A brass rod carries RF power from a connector into a matching network. The rod is soldered to the connector's thin pin, and this part guides its free end so that the pin is spared.
- The rod's end is a hexagon, 10 mm across flats. It must be free to slide lengthwise, but not to turn when an M6 screw is tightened in it, nor to move sideways.
- The part mounts on an earthed metal housing with a 16 mm bore round the rod. The housing's face has M3 threads on an 18.2 mm square.
- The hexagon begins 4 mm inside the bore and runs out past the face. Two of its flats lie parallel to sides of the square of threads.
- A live strap crosses the axis 7 mm in front of the face. Keep earthed screw heads, 2.4 mm high, at least 2 mm from it.
- Voltage: 387 V peak when matched, about twice that at full reflection.
- Dry air, up to 45 °C inside the box.
- 400 a year.

The part must insulate and yet hold a hexagon against a spanner, so I use polyetherimide, which is stiff and machines cleanly from rod. It is turned, and the hexagon is then broached.

The hexagon is 10.2 mm across flats, which lets the rod slide, and runs through the full 5.5 mm of the bush. A 15.8 mm spigot centres the part in the housing's bore. It is 3.5 mm long, so all of it lies over the rod's hexagon, which begins at 4 mm. At the hexagon's corners the spigot's wall is still 7.9 - 5.9 = 2 mm.

The torque leaves through a flange, 33 mm across, with two screws on a diagonal of the housing's square. They stand 25.7 mm apart, and the flange supports their heads fully. Its thickness is limited by the strap: with 2 mm, and heads of 2.4 mm, 7 - 2 - 2.4 = 2.6 mm of air remains.

CAD program (FreeCAD, mm):

```python
"""Input bush."""

import math

import FreeCAD as App
import Part
from FreeCAD import Vector

CLEAR = {3: 3.4, 4: 4.5, 6: 6.6}
PLAY = 0.2
JACK_HOLES = 18.2
LINE_D = 16
ROD_FLATS = 10
BUSH_D, BUSH_T, BUSH_IN = 33, 2, 3.5

BUSH_HOLES = [Vector(i * JACK_HOLES / 2, i * JACK_HOLES / 2, -BUSH_T) for i in (1, -1)]


def hex_recess(across_flats, top, depth):
    r = across_flats / 2 / math.cos(math.pi / 6)
    points = [
        Vector(r * math.cos(i * math.pi / 3), r * math.sin(i * math.pi / 3), top - depth)
        for i in range(6)
    ]
    face = Part.Face(Part.makePolygon(points + points[:1]))
    return face.extrude(Vector(0, 0, depth))


flange = Part.makeCylinder(BUSH_D / 2, BUSH_T, Vector(0, 0, -BUSH_T))
spigot = Part.makeCylinder((LINE_D - PLAY) / 2, BUSH_IN)
bush = flange.fuse(spigot).removeSplitter()

bush = bush.cut(hex_recess(ROD_FLATS + PLAY, BUSH_IN, BUSH_IN + BUSH_T))
for point in BUSH_HOLES:
    bush = bush.cut(Part.makeCylinder(CLEAR[3] / 2, BUSH_T, point))

result = bush
Part.show(result)
```
